- Joins a small servo motor and a strain-wave reducer in line at the end of a robot's wrist, and closes the grease space between them.
- Datum: the wrist's front face, z toward the tool.
- Wrist: Ø58 bore, 26 deep, and eight M4 threads on a 71 circle.
- Reducer: flange Ø79 × 5, its rear face at z = 3; a Ø48 body reaches 6 mm further back. Eight M4 × 16 screws pass through its flange.
- Motor: 40 square, flange at z = −18, pilot Ø30 × 2.5, four M3 × 10 on a 46 circle, screwed in from behind. Motor and reducer bring their own O-rings.
- A 6.35 mm gauge key must find the tool axis's zero here, in line with the tool flange's dowel hole: midway between two of the reducer's screws, and 45° from the motor's.
- Loads: 33 Nm twist; 13 Nm bending at rest, three times that in a hard stop.
- Weight counts at this end. 300 yearly, in splash.

Motor, reducer and wrist must share one axis, so all three fits belong in one turned piece. 6061-T6 is light, and anodising protects it.

A Ø58 spigot, 18 long, enters the wrist and puts the motor's flange in its place. Its Ø30 bore centres the motor. The floor between motor and reducer is 12 mm thick, so the M3 threads end blind and no grease escapes along them. Behind the reducer's body 3 mm stay free.

The Ø93 collar lies between wrist and reducer. The reducer's screws pass through it into the wrist, so it needs none of its own: they clamp 5 + 3 mm and keep 8 mm of thread. In a hard stop each sees 4 × 39 / (8 × 0.071) = 275 N.

The collar rises to z = 11 round the reducer's flange and shields that joint from splash from the side. With the tool up, it holds liquid 3 mm deep over the flange, which between bare faces would creep past the screws or the rim into the wrist, to the motor. So the collar's rear face is bedded on liquid gasket, in an unbroken ring on the 4 mm between the spigot and the screw holes. The reducer's screws clamp this joint too: they are tightened before the gasket skins, and whenever they are loosened it is cleaned off and laid anew. A slot 2.5 deep in the collar's front face takes the gauge key.

The model, in build123d:

```python
"""Adapter."""

import math
from collections import namedtuple
from build123d import *

def facing(normal, x_dir):
    """Planes that look one way, by the point that they pass through."""
    return lambda x=0, y=0, z=0: Plane((x, y, z), x_dir=x_dir, z_dir=normal)


top, under = facing((0, 0, 1), (1, 0, 0)), facing((0, 0, -1), (1, 0, 0))
far, near = facing((0, 1, 0), (1, 0, 0)), facing((0, -1, 0), (1, 0, 0))
front = facing((1, 0, 0), (0, 1, 0))


def polar(radius, degrees):
    return radius * math.cos(math.radians(degrees)), radius * math.sin(math.radians(degrees))


def ring(circle, count, start=0):
    return tuple(polar(circle / 2, start + 360 * k / count) for k in range(count))


def oblong(width, height, radius, x=0, y=0):
    """The corners (x, y, radius) of a rounded rectangle."""
    return [(x + i * width / 2, y + j * height / 2, radius) for i, j in ((-1, -1), (1, -1), (1, 1), (-1, 1))]


Screws = namedtuple("Screws", "m length grip points standard", defaults=[((0, 0),), "ISO4762"])
Motor = namedtuple("Motor", "frame body cap_d cap flange pilot spigot shaft_d shaft key socket screws end_screw")
Reducer = namedtuple("Reducer", "flange_d body_d rear_d output_d nose flange_from flange_to length hole floor bore case_screws output_screws")
J2_X, J2_Z = 170, 490
ARM_LENGTH = 650
ELBOW_RISE = 200
FORE_LENGTH = 705
LEAD_IN, FIT = 0.5, 0.03  # chamfer of seats; a pilot's play, which comes off the shaft
MARK_LENGTH, MARK_WIDTH, MARK_DEPTH = 22, 6.35, 2.5  # zero marks: a gauge key enters the slots of both links when an axis is at its zero; J6 has one slot, which then lines up with the tool flange's dowel hole
PITCH = {3: 0.5, 4: 0.7, 5: 0.8, 6: 1, 8: 1.25, 10: 1.5}
CLEARANCE = {3: 3.4, 4: 4.5, 5: 5.5, 6: 6.6, 8: 9, 10: 11}
COUNTERBORE = {3: 6.5, 4: 8, 5: 10, 6: 11, 8: 15, 10: 18}
COUNTERSINK = 2.24  # ISO 10642: head to thread
CENTRE = ((0, 0),)
J6_MOTOR = Motor(40, 70, 30, 18, 5, 30, 2.5, 8, 25, 12, 6, Screws(3, 10, 5, ring(46, 4, 45)), Screws(3, 12, 6))
J5_REDUCER = Reducer(79, 63, 48, 46, 4, 26, 31, 34, 24, 14, 0, Screws(4, 12, 5, ring(71, 8, 22.5)), Screws(5, 16, 8, ring(27, 6)))
J6_REDUCER = J5_REDUCER._replace(length=37, case_screws=Screws(4, 16, 8, ring(71, 8, 22.5)), output_screws=Screws(4, 12, 4.5, ring(22, 6)))
DRUM_HEIGHT = 180
BASE_RIM = top(z=DRUM_HEIGHT)
TURRET_Z = 183
SHOULDER_NEAR = near(J2_X, -46, J2_Z)
ARM_FAR = -120
HUB_FAR = -49
HUB_INNER = far(y=HUB_FAR)
HEAD_INNER = far(y=ARM_FAR + 1, z=ARM_LENGTH)
BARREL_NEAR = near(y=-117)
NOSE = front(x=182, z=ELBOW_RISE)
FORK_SIDES = (near(y=-66), far(y=66))
WRIST_HALF = 46
WRIST_NOSE = front(x=112)
WRIST_DRIVE = far(y=WRIST_HALF)
ADAPTER_D, ADAPTER_FACE, ADAPTER_SPIGOT = 93, 11, (58, 18)
J6_OUTPUT_X = 146


def outline(corners):
    """A face in XY from corners (x, y) or (x, y, radius); radii shrink where a side is too short for them."""
    points = [Vector(c[0], c[1]) for c in corners]
    count = len(points)
    sides = [points[(k + 1) % count] - points[k] for k in range(count)]
    ways = [side.normalized() for side in sides]
    halves = [math.acos(max(-1, min(1, ways[k - 1].dot(ways[k])))) / 2 for k in range(count)]
    wanted = [(c[2] if len(c) > 2 else 0) * math.tan(h) for c, h in zip(corners, halves)]
    room = [min(1, side.length / max(wanted[k] + wanted[(k + 1) % count], 1e-9)) for k, side in enumerate(sides)]
    cuts = [wanted[k] * min(room[k - 1], room[k]) for k in range(count)]
    edges = []
    for k, point in enumerate(points):
        start, end = point + ways[k] * cuts[k], points[(k + 1) % count] - ways[k] * cuts[(k + 1) % count]
        if cuts[k] > 1e-6:
            middle = point + (ways[k] - ways[k - 1]).normalized() * cuts[k] * math.tan(halves[k] / 2)
            edges.append(Edge.make_three_point_arc(point - ways[k - 1] * cuts[k], middle, start))
        if (end - start).length > 1e-6:
            edges.append(Edge.make_line(start, end))
    face = Face(Wire(edges))
    return face if face.normal_at().Z > 0 else -face


def revolved(profile, plane=Plane.XY):
    """A solid of revolution about the plane's normal, from corners (radius, height)."""
    return plane.location * Solid.revolve(Plane.XZ * outline(profile), 360, Axis.Z)


def turned(profile, plane=Plane.XY, mode=Mode.ADD):
    revolve(plane.location * (Plane.XZ * outline(profile)), Axis(plane.origin, plane.z_dir), mode=mode)


def prism(plane, corners, height, mode=Mode.ADD):
    """An outline extruded from the plane, along its normal or, with a negative height, against it."""
    extrude(plane * outline(corners), height, dir=plane.z_dir, mode=mode)


def disc(d, start, end, edge=0):
    return [(0, start), (d / 2, start), (d / 2, end, edge), (0, end)]


def at(plane, point, height=0):
    """The plane, moved to a point on it and along its normal."""
    return Plane(plane.from_local_coords((*point, height)), x_dir=plane.x_dir, z_dir=plane.z_dir)


def sunk(plane, profile, points=CENTRE):
    add([revolved(profile, at(plane, point)) for point in points], mode=Mode.SUBTRACT)


def spoke(plane, degrees, radius):
    """The plane, moved out along a radius, with its x along that radius."""
    return Plane(plane.from_local_coords((*polar(radius, degrees), 0)), x_dir=plane.from_local_coords((*polar(1, degrees), 0)) - plane.origin, z_dir=plane.z_dir)


ZERO_MARKS = {"J1": (spoke(BASE_RIM, 90, 175), spoke(under(z=TURRET_Z), -90, 175)), "J2": (spoke(SHOULDER_NEAR, 200, 96), spoke(HUB_INNER, -200, 88)),
              "J3": (spoke(HEAD_INNER, 180, 63), spoke(BARREL_NEAR, 180, 73)), "J4": (spoke(NOSE, 0, 64), spoke(under(), 0, 71)),
              "J5": (spoke(at(FORK_SIDES[1], (FORE_LENGTH, 0)), 0, 67.5), spoke(WRIST_DRIVE, 0, 67.5)), "J6": (spoke(top(z=ADAPTER_FACE), 90, 53.5),)}


def zero_mark(plane, depth=MARK_DEPTH):
    prism(plane, oblong(MARK_LENGTH, MARK_WIDTH, MARK_WIDTH / 2), -depth, Mode.SUBTRACT)


def drill_point(d):
    return d / 2 / math.tan(math.radians(59))


def tap_drill(m):
    return round(m - PITCH[m] + 0.01, 1)


def thread_depths(screws):
    """Depths of the thread and of the drilled hole under it."""
    thread = math.ceil(screws.length - screws.grip + 1.6 * PITCH[screws.m])
    return thread, thread + round(4 * PITCH[screws.m]) / 2


def tapped(plane, screws, through=0):
    """Threads for the screws: blind, or through a wall of that thickness."""
    r, core = screws.m / 2, tap_drill(screws.m) / 2
    thread, hole = thread_depths(screws)
    blind = [(0, 0), (r, 0), (r, -thread), (core, -thread), (core, -hole), (0, -hole - drill_point(2 * core))]
    sunk(plane, disc(screws.m, 0, -through) if through else blind, screws.points)


def cleared(plane, screws, above=0):
    """Holes for the screws, from the face that their heads bear on; counterbored so far above it."""
    r, seat = CLEARANCE[screws.m] / 2, COUNTERBORE[screws.m] / 2
    if screws.standard == "ISO10642":
        sink = COUNTERSINK * screws.m / 2
        head = [(0, 0), (sink, 0), (r, r - sink)]
    else:
        head = [(0, above), (seat, above), (seat, 0), (r, 0)] if above else [(0, 0), (r, 0)]
    sunk(plane, [*head, (r, -screws.grip), (0, -screws.grip)], screws.points)


def chamfered(*corners):
    """A turned profile; a third value on a corner is its chamfer."""
    profile = []
    for before, corner, after in zip(corners[-1:] + corners[:-1], corners, corners[1:] + corners[:1]):
        point = Vector(*corner[:2])
        ends = [point + (Vector(*other[:2]) - point).normalized() * corner[2] for other in (before, after)] if len(corner) > 2 else [point]
        profile += [(round(p.X, 3), round(p.Y, 3)) for p in ends]
    return profile


C = LEAD_IN
ADAPTER_SEAT = J6_OUTPUT_X - J6_REDUCER.flange_to - WRIST_NOSE.origin.X
ADAPTER_FLOOR = J6_OUTPUT_X - J6_REDUCER.length - WRIST_NOSE.origin.X - 3
ADAPTER_PROFILE = chamfered((J6_MOTOR.pilot / 2, -ADAPTER_SPIGOT[1], C), ((ADAPTER_SPIGOT[0] - FIT) / 2, -ADAPTER_SPIGOT[1], 1), ((ADAPTER_SPIGOT[0] - FIT) / 2, 0), (ADAPTER_D / 2, 0, C), (ADAPTER_D / 2, ADAPTER_FACE, 2),
                            (J6_REDUCER.flange_d / 2 + C, ADAPTER_FACE, C), (J6_REDUCER.flange_d / 2 + C, ADAPTER_SEAT), (J6_REDUCER.rear_d / 2, ADAPTER_SEAT, C), (J6_REDUCER.rear_d / 2, ADAPTER_FLOOR), (J6_MOTOR.pilot / 2, ADAPTER_FLOOR))

with BuildPart() as adapter:
    turned(ADAPTER_PROFILE)  # the collar's rear face, z = 0, is bedded on liquid gasket inside the screw holes
    cleared(top(z=ADAPTER_SEAT), J6_REDUCER.case_screws._replace(grip=ADAPTER_SEAT))
    tapped(under(z=-ADAPTER_SPIGOT[1]), J6_MOTOR.screws)
    zero_mark(ZERO_MARKS["J6"][0])

result = adapter.part
```
